A combat robot's welded frame is closed at floor level by one member across each end. Two are needed a year. Datum: the middle of the member's lower outer edge.

- Frame width over the outer faces: 466 mm. It joins the lengthwise floor rails at both corners, and a corner post stands on each end.
- Drive plates are welded to it 119 to 122 mm either side of the middle. At the front an upright also stands on the middle.
- The end wall lies on the outer face, with M6 screws 10 mm up, at 0, ±100 and ±200 mm.
- Floor panels lie underneath, with M6 screws 10 mm inboard, at ±50 and ±160 mm. No nuts can be reached.
- A battery tray starts 22 mm inboard.
- The battery panel weighs about 4 kg loaded and hangs on six screws. Landings reach 10 g.

Two faces at right angles have to carry screws, one for the wall and one for the floor, so a steel angle does both jobs. I use square-edged 20 × 20 × 3 mm S235, which welds easily and lets both sheets lie flat. It stays 2 mm clear of the battery tray.

Its ends are mitred at 45°, so the corner closes with the lengthwise rail in the same section. At 10 g the loaded battery panel pulls with about 390 N, or 65 N a screw. Three turns of M6 in a 3 mm leg carry that, so the holes are tapped directly: five in the upright leg and four in the flat one, all on the 10 mm line. They are drilled and tapped after welding, when the frame has stopped moving. For two pieces a year, saw and drill are enough.

CAD program (FreeCAD, mm):

```python
"""Bottom cross rail."""

import FreeCAD as App
import Part
from FreeCAD import Vector

BODY_W = 470
WALL_T = 2
FRAME_Y = BODY_W / 2 - WALL_T
LEG, LEG_T, GAUGE = 20, 3, 10  # square-edged angle DIN 1022 LS 20 x 3, which has no root fillet, and its line of tapped holes
END_ROW = (-200, -100, 0, 100, 200)
FLOOR_END_Y = 160
PANEL_END_Y = 50
SIDES = (1, -1)  # left, right
X, Y, Z = Vector(1, 0, 0), Vector(0, 1, 0), Vector(0, 0, 1)


def both_sides(row):
    return [s * v for s in SIDES for v in row]


def polygon_face(points):
    return Part.Face(Part.makePolygon(points + points[:1]))


def for_screws(row, origin=0):
    """Tapped M6. In a 3 mm leg the screws are tightened to 4 N m only, and thread lock keeps them."""
    return [(x - origin, 6) for x in row]


length = 2 * FRAME_Y
flat_holes = for_screws(both_sides((PANEL_END_Y, FLOOR_END_Y)))
upright_holes = for_screws(END_ROW)
flat = LEG
upright = LEG
wall = LEG_T
gauge = GAUGE
mitred = True

profile = [(0, 0), (flat, 0), (flat, wall), (wall, wall), (wall, upright), (0, upright)]
bar = polygon_face([Vector(-length / 2, y, z) for y, z in profile]).extrude(X * length)
if mitred:
    outline = [(-length / 2, 0), (length / 2, 0), (length / 2 - flat, flat), (flat - length / 2, flat)]
    bar = bar.common(polygon_face([Vector(x, y, 0) for x, y in outline]).extrude(Z * upright))

bores = [Part.makeCylinder(d / 2, wall, Vector(x, gauge, 0), Z) for x, d in flat_holes]
bores += [Part.makeCylinder(d / 2, wall, Vector(x, 0, gauge), Y) for x, d in upright_holes]

result = bar.cut(bores).removeSplitter()
Part.show(result)
```
